The screen box on a truck's mast is folded from 2 mm steel sheet, too thin to hold a thread. It is hung on a fixed back plate and has to come off for repairs. This part gives the box's open rear something to screw to.
- Inside of the box: 352 mm wide and 218 high, upper corners with 6 mm radius.
- Screws: M4, through the back plate, 166 mm left and right of the middle, 10 mm from the inside top and bottom.
- Three panel nuts, 29 mm across, must pass straight in from behind. Their middles are 154 mm to the right, and 57, 111 and 165 mm above the inside bottom.
- The full box weighs about 4 kg and is shaken by floor joints.
- Number needed: 150 a year.

The nuts reach 168.5 mm from the middle and the box's inside ends at 176, so the frame may be only 7 mm wide along its sides. The screws need more metal than that, but they sit in the corners. I therefore cut the opening with slanted corners: a slim rim all round, and a triangle at each corner with at least 7 mm of metal round the threaded hole.

At 4 mm thick the plate gives an M4 screw more than five turns of thread. Four of them hold a 4 kg box with ease.

It is one flat piece of S235, laser cut and tapped. The outside matches the box, with its upper corners rounded to 6 mm, so it drops in flush with the rear edge and is welded there. The weld is then ground flush, because the back plate bears on that face. The frame also keeps the thin shell square.

CAD program (FreeCAD, mm):

```python
"""Screen frame, where it stands on the truck: x from the middle, y toward the rear, z up from the floor.
The box's inside bottom is at z = 1550, its rear edge at y = 302."""

import math
import FreeCAD as App
import Part
from FreeCAD import Vector

SIDES = (-1, 1)
BOX_HALF = 178
BOX_BACK = 302
BOX_LOW = 1548
BOX_TOP = 1770
BOX_T = 2
BOX_R = 6
BOX_PLATE_T = 4
BOX_SCREWS = [(s * 166, z) for s in SIDES for z in (BOX_LOW + 12, BOX_TOP - 12)]


def outline(*points):
    """A polygon; a third number rounds that corner."""
    runs = []
    for before, here, after in zip(points[-1:] + points[:-1], points, points[1:] + points[:1]):
        p = Vector(here[0], BOX_BACK, here[1])
        if len(here) < 3 or not here[2]:
            runs.append([p])
            continue
        a, b = ((Vector(q[0], BOX_BACK, q[1]) - p).normalize() for q in (before, after))
        half = a.getAngle(b) / 2
        reach = here[2] / math.tan(half)
        runs.append([p + a * reach, p + (a + b).normalize() * (here[2] / math.sin(half) - here[2]), p + b * reach])
    edges = []
    for a, b in zip(runs, runs[1:] + runs[:1]):
        if len(a) == 3:
            edges.append(Part.Arc(*a).toShape())
        if (a[-1] - b[0]).Length > 1e-6:
            edges.append(Part.makeLine(a[-1], b[0]))
    return Part.Face(Part.Wire(edges))


def both_halves(*points):
    """An outline that is symmetric about its upright axis, from the right half."""
    return outline(*points, *((-p[0], *p[1:]) for p in points[::-1]))


def pierce(shape, points, d):
    """Round holes through the plate."""
    holes = [Part.makeCylinder(d / 2, BOX_PLATE_T + 2, Vector(x, BOX_BACK + 1, z), Vector(0, -1, 0)) for x, z in points]
    return shape.cut(holes)


def make_screen_frame():
    """Takes the screws that hold the box on its back."""
    half, low, top = BOX_HALF - BOX_T, BOX_LOW + BOX_T, BOX_TOP - BOX_T
    depth = Vector(0, -BOX_PLATE_T, 0)
    frame = both_halves((half, low), (half, top, BOX_R)).extrude(depth)
    window = both_halves((half - 26, low + 7, 4), (half - 7, low + 26, 4), (half - 7, top - 26, 4), (half - 26, top - 7, 4))
    frame = frame.cut(window.extrude(depth))
    return pierce(frame, BOX_SCREWS, 4)


result = make_screen_frame()
Part.show(result)
```
